This side plate of a prosthetic elbow drive holds two shafts and the motor. From the elbow axis toward the hand sit a 16 x 5 mm ball bearing at 0, which locates its shaft, a 10 x 6 mm needle cup at 22.8 mm (670 N), and a 22 mm gear motor at 41.8 mm with a 12 mm pilot and M2 threads on a 17 mm circle. Its face stands 4 mm, and a gear 6.7 mm, outside the plate's inner face. Spacers with 5 mm pilots sit at 27 mm, 16 mm above and below; skins' M3 screws come at 45° at 5 and -7 mm, square to lands 29.8 and 27.8 mm from the forearm's axis, which runs 13 mm inside the plate's inner face; a tray's M2.5 come from below at 51.5 and 61. On the outer face a bridge carries the outer bearing of the motor's pinion: the motor's only three screws, toward the hand, above and below, pass through it, and two 2 mm dowels between them, on the same circle, locate it. A 4 mm pin on the shaft, 12 mm off axis and reaching 2.6 mm into the plate, must be stopped about 4° beyond each end of 135° travel, against 500 N. Yearly need: 600.

Gear centres and bearing seats must agree, so all of them are milled in one piece of 7075. The plate is 6 mm thick: the needle cup is held over its full length and the gear outside still clears by 0.7 mm.

The ball bearing's seat is 5 mm deep with a 1 mm lip and 0.006 mm of interference, which locates the shaft. The motor sinks into a 4 mm recess and its screws clamp a 2 mm web. The lower edge has M2.5 threads for the tray.

The stop is a groove 4.4 mm wide and 3 mm deep, cut in the inner face around the elbow bearing. At its ends the pin, less its chamfer, bears on 4 x 2.2 mm, so 500 N gives 57 N/mm².

Above and below the elbow bearing the plate thickens to 10 mm. These ears are bevelled at 45° and give the skins' M3 screws 7.4 mm deep threads.

CAD program (FreeCAD, mm):

```python
"""Drive cheek: x runs from the elbow axis toward the hand, y down, and z outward from the inner face."""

import math
import FreeCAD as App
import Part
from FreeCAD import Vector

ELBOW_RANGE = 135
SHELL_SCREW_X = 5
DOME_SCREW_X = -7
ELBOW_M, ELBOW_TEETH, COUNTER_PINION_TEETH = 0.8, 45, 12
FIRST_M, COUNTER_TEETH, ELBOW_PINION_TEETH = 0.5, 62, 14
COUNTER_X = ELBOW_M * (ELBOW_TEETH + COUNTER_PINION_TEETH) / 2
MOTOR_X = COUNTER_X + FIRST_M * (COUNTER_TEETH + ELBOW_PINION_TEETH) / 2
CHEEK_IN, CHEEK_T, EAR_T = 13, 6, 10
EAR_X, EAR_FOOT, EAR_TOP, EAR_STEP_X = 10, 13.5, 23, -1
SHELL_LAND, DOME_LAND = 29.8, 27.8  # the ears' bevels, from the forearm axis
MAIN_BEARING = (8, 16, 5, 10.6)
NEEDLE_OD = 10
SPACER_X = 27
SPACER_Z = 16
SPACER_PILOT = 5
SPACER_PILOT_L = 1.5
STOP_R = 12
STOP_DEPTH = 3
STOP_OVERRUN = 3
STOP_PIN = (4, 6)
ELBOW_MOTOR_D = 22
ELBOW_MOTOR_W = -17
ELBOW_MOTOR_BOSS, ELBOW_MOTOR_PCD = 12, 17
DOWEL = (2, 6)  # DIN 1472: its grooved half grips, and its plain half locates
TRAY_TOP = -14.5
TRAY_SCREWS = (51.5, 61)
SLIP = 0.02
LEAD_IN = 0.3
SEAT_GRIP, NEEDLE_GRIP = 0.006, 0.02  # M7 for the ball bearings' outer rings, R7 for the needle cup
CLEAR = {2: 2.2, 2.5: 2.7, 3: 3.2}
SUNK_SEAT = {2: 4.4, 3: 6.3}


def polar(r, angle, centre=(0, 0)):
    return Vector(centre[0] + r * math.cos(math.radians(angle)), centre[1] + r * math.sin(math.radians(angle)), 0)


def outline(circles):
    """The face inside a line drawn anticlockwise round circles (x, y, r); a negative r is a hollow."""
    pairs = list(zip(circles, circles[1:] + circles[:1]))
    normals = [math.degrees(math.atan2(b[1] - a[1], b[0] - a[0]) - math.acos((a[2] - b[2]) / math.dist(a[:2], b[:2]))) for a, b in pairs]
    edges = []
    for k, (a, b) in enumerate(pairs):
        before, after = normals[k - 1], normals[k]
        turn = (after - before) % 360 - (360 if a[2] < 0 else 0)
        edges.append(Part.Arc(polar(a[2], before, a), polar(a[2], before + turn / 2, a), polar(a[2], after, a)).toShape())
        edges.append(Part.LineSegment(polar(a[2], after, a), polar(b[2], after, b)).toShape())
    return Part.Face(Part.Wire(edges))


def arc_slot(r, middle, sweep, width):
    start, end = middle - sweep / 2, middle + sweep / 2
    inner, outer = r - width / 2, r + width / 2
    arcs = [
        Part.Arc(polar(outer, start), polar(outer, middle), polar(outer, end)),
        Part.Arc(polar(outer, end), polar(width / 2, end + 90, polar(r, end)), polar(inner, end)),
        Part.Arc(polar(inner, end), polar(inner, middle), polar(inner, start)),
        Part.Arc(polar(inner, start), polar(width / 2, start - 90, polar(r, start)), polar(outer, start)),
    ]
    return Part.Face(Part.Wire([arc.toShape() for arc in arcs]))


def sunk_hole(d, depth):
    """Clearance hole and seat of a countersunk screw whose face lies on z = 0."""
    head, hole = SUNK_SEAT[d] / 2, CLEAR[d] / 2
    seat = Part.makeCone(hole, head + 1, head + 1 - hole, Vector(0, 0, hole - head))
    return seat.fuse(Part.makeCylinder(hole, depth + hole - head, Vector(0, 0, -depth)))


BRIDGE_SCREWS, BRIDGE_DOWELS = ([polar(ELBOW_MOTOR_PCD / 2, a, (MOTOR_X, 0)) for a in angles] for angles in ((-90, 0, 90), (-45, 45)))


def cheek_plan(up):
    """A cheek seen from outside; up is +1 or -1, the way of its y that points up."""
    toe = TRAY_SCREWS[1] + 1.5
    circles = [(0, 0, 18.5), (2 - EAR_X, 2 - EAR_TOP, 2), (EAR_X - 2, 2 - EAR_TOP, 2), (SPACER_X, -SPACER_Z, 4.5), (SPACER_X + 8, TRAY_TOP - 3.2, -3.2), (toe, TRAY_TOP + 2, 2), (toe, -8.5, 2), (57.6, -3.3, -3.2),
               (MOTOR_X, 0, 12.6), (SPACER_X, SPACER_Z, 4.5), (EAR_X - 2, EAR_TOP - 2, 2), (2 - EAR_X, EAR_TOP - 2, 2)]
    return outline([(x, up * y, r) for x, y, r in circles[::up]])


def ear_place(x, r, side):
    """On an ear's bevel, with z along its screw."""
    tilt = App.Placement(Vector(0, 0, -CHEEK_IN), App.Rotation(Vector(1, 0, 0), side * 45))
    return (tilt * App.Placement(Vector(x, 0, r), App.Rotation())).toMatrix()


DRIVE_SEATS = [(0, MAIN_BEARING[1] - SEAT_GRIP, MAIN_BEARING[2], MAIN_BEARING[1] - 2.5), (COUNTER_X, NEEDLE_OD - NEEDLE_GRIP, CHEEK_T, None)]
EAR_TAP, TRAY_TAP = 7.4, 6.1


def cheek(up, seats):
    """The plate without the holes for motor and bridge and without the stop groove: z = 0 is the inner face."""
    plate = cheek_plan(up).extrude(Vector(0, 0, EAR_T))
    above = Part.makeBox(200, 100, EAR_T, Vector(-100, -50, CHEEK_T))
    for y in (EAR_FOOT, -EAR_FOOT - 20):
        above = above.cut(Part.makeBox(2 * EAR_X, 20, EAR_T, Vector(-EAR_X, y, CHEEK_T)))
    plate = plate.cut(above)
    for side in (-1, 1):
        bevel = Part.makeBox(60, 30, 10, Vector(-30, -15, 0))
        plate = plate.cut(bevel.transformed(ear_place(0, SHELL_LAND, side)))
        bevel = Part.makeBox(30, 30, 10, Vector(-15, -15, 0))
        plate = plate.cut(bevel.transformed(ear_place(EAR_STEP_X - 15, DOME_LAND, side)))
        for x, land in ((SHELL_SCREW_X, SHELL_LAND), (DOME_SCREW_X, DOME_LAND)):
            tap = Part.makeCylinder(1.5, EAR_TAP, Vector(0, 0, -EAR_TAP))
            plate = plate.cut(tap.transformed(ear_place(x, land, side)))
    for x, bore, depth, lip in seats:
        plate = plate.cut(Part.makeCylinder(bore / 2, depth, Vector(x, 0, 0)))
        if lip:
            plate = plate.cut(Part.makeCylinder(lip / 2, EAR_T, Vector(x, 0, 0)))
        plate = plate.cut(Part.makeCone(bore / 2 + LEAD_IN, bore / 2, LEAD_IN, Vector(x, 0, 0)))
    for y in (-SPACER_Z, SPACER_Z):
        plate = plate.cut(Part.makeCylinder(SPACER_PILOT / 2, SPACER_PILOT_L + 0.3, Vector(SPACER_X, y, 0)))
        plate = plate.cut(sunk_hole(3, CHEEK_T).translated(Vector(SPACER_X, y, CHEEK_T)))
    for x in TRAY_SCREWS:
        plate = plate.cut(Part.makeCylinder(1.25, TRAY_TAP, Vector(x, up * TRAY_TOP, CHEEK_T / 2), Vector(0, up, 0)))
    return plate


def stop_groove():
    return arc_slot(STOP_R, 180, ELBOW_RANGE + 2 * STOP_OVERRUN, STOP_PIN[0] + 0.4)


plate = cheek(-1, DRIVE_SEATS)
plate = plate.cut(Part.makeCylinder(ELBOW_MOTOR_BOSS / 2, EAR_T, Vector(MOTOR_X, 0, 0)))
plate = plate.cut(Part.makeCylinder(ELBOW_MOTOR_D / 2 + 0.2, -ELBOW_MOTOR_W - CHEEK_IN, Vector(MOTOR_X, 0, 0)))
for place in BRIDGE_SCREWS:
    plate = plate.cut(Part.makeCylinder(CLEAR[2] / 2, EAR_T, place))
for place in BRIDGE_DOWELS:
    plate = plate.cut(Part.makeCylinder((DOWEL[0] + SLIP) / 2, EAR_T, place))
plate = plate.cut(stop_groove().extrude(Vector(0, 0, STOP_DEPTH)))  # its ends are the hard stops

result = plate.removeSplitter()
Part.show(result)
```
